Two of these end the cell columns at the foot of a toy's battery bay, one at a plus pole and one at a minus pole; both must be the same piece. Datum: the cell's axis on the slot's back face, y toward the door, z toward the cell.

- Slot: 13.1 mm wide, 1 mm deep in z, from the bay's floor at y −7.6 to the door at y 7.9. Lips from z 1 to 2.1 leave 10.2 mm open.
- AA cell: plus button 5.1 mm across and 1.2 mm high; its shoulder can come down on the lips.
- Minus pole: a coil spring, 6.8 mm inside and 8 mm outside, is soldered on round the axis.
- Wiring: a 28 AWG lead on the far side of the 2 mm floor, through a slit 3.6 × 0.96 mm on the axis.

It carries up to 1.3 A, and 83 N from the cells in a fall. We need 200,000 a year.

The trap is the plus button. With the cell's shoulder on the lips, the button ends at z 0.9, and a flat plate 0.4 mm thick would miss it by 0.5 mm. So the plate gets an embossed dimple 0.95 mm high, which brings the contact to z 1.35.

Its flat top is 2.7 mm across, inside the button. In a fall the shear round that top is 83 / (π × 2.7 × 0.4) = 24 MPa, which phosphor bronze bears easily. With its fillet the dimple ends at 5.2 mm across, so the 6.8 mm spring fits round it and one piece serves both poles.

The plate is 13 × 15.2 mm and slides into the slot from the door's side. A 3 mm tag, 6 mm long, passes the floor's slit and has a 1.3 mm hole for the lead. Everything is flat except the dimple, so a progressive die stamps it from strip. Nickel plating keeps the surface conducting and takes solder.

CAD program (CadQuery, mm):

```python
"""End contact."""

import cadquery as cq

CONTACT_T, CONTACT_W, CONTACT_LOW, CONTACT_HIGH = 0.4, 13, -7.5, 7.7
DIMPLE_D, DIMPLE_H = 3, 0.95  # its top before the edge is rounded, which leaves 2.7 flat, and its height above the plate
TAG_W, TAG_L = 3, 6


def dimple(face):
    """What the embossing punch raises on one face of a contact: a flat top on walls of 45 degrees."""
    top, foot, rim = DIMPLE_D / 2, DIMPLE_D / 2 + DIMPLE_H, DIMPLE_D / 2 + DIMPLE_H + CONTACT_T
    section = [(0, -CONTACT_T), (rim, -CONTACT_T), (rim, 0), (foot, 0), (top, DIMPLE_H), (0, DIMPLE_H)]
    return (
        cq.Workplane("XZ")
        .polyline(section)
        .close()
        .revolve(360, (0, 0, 0), (0, 1, 0))
        .edges("%CIRCLE")
        .filter(lambda e: e.radius() < foot + 0.1)
        .fillet(CONTACT_T)
        .translate((0, 0, face))
    )


plate = (
    cq.Workplane("XY", origin=(0, CONTACT_LOW, 0))
    .box(CONTACT_W, CONTACT_HIGH - CONTACT_LOW, CONTACT_T, centered=(True, False, False))
    .edges("|Z")
    .fillet(0.6)
)

tag = (
    cq.Workplane("XY", origin=(0, CONTACT_LOW - TAG_L, 0))
    .box(TAG_W, TAG_L, CONTACT_T, centered=(True, False, False))
    .edges("|Z and <Y")
    .fillet(0.6)
)

# the inner corners where the tag meets the plate
contact = (
    plate.union(tag)
    .edges("|Z")
    .filter(lambda e: abs(e.Center().y - CONTACT_LOW) < 0.01 and abs(e.Center().x) < TAG_W)
    .fillet(0.2)
)

hole = (
    cq.Workplane("XY", origin=(0, CONTACT_LOW - TAG_L + 1.8, -1))
    .circle(1.3 / 2)
    .extrude(2)
)

result = contact.union(dimple(CONTACT_T)).cut(dimple(0)).cut(hole)
```
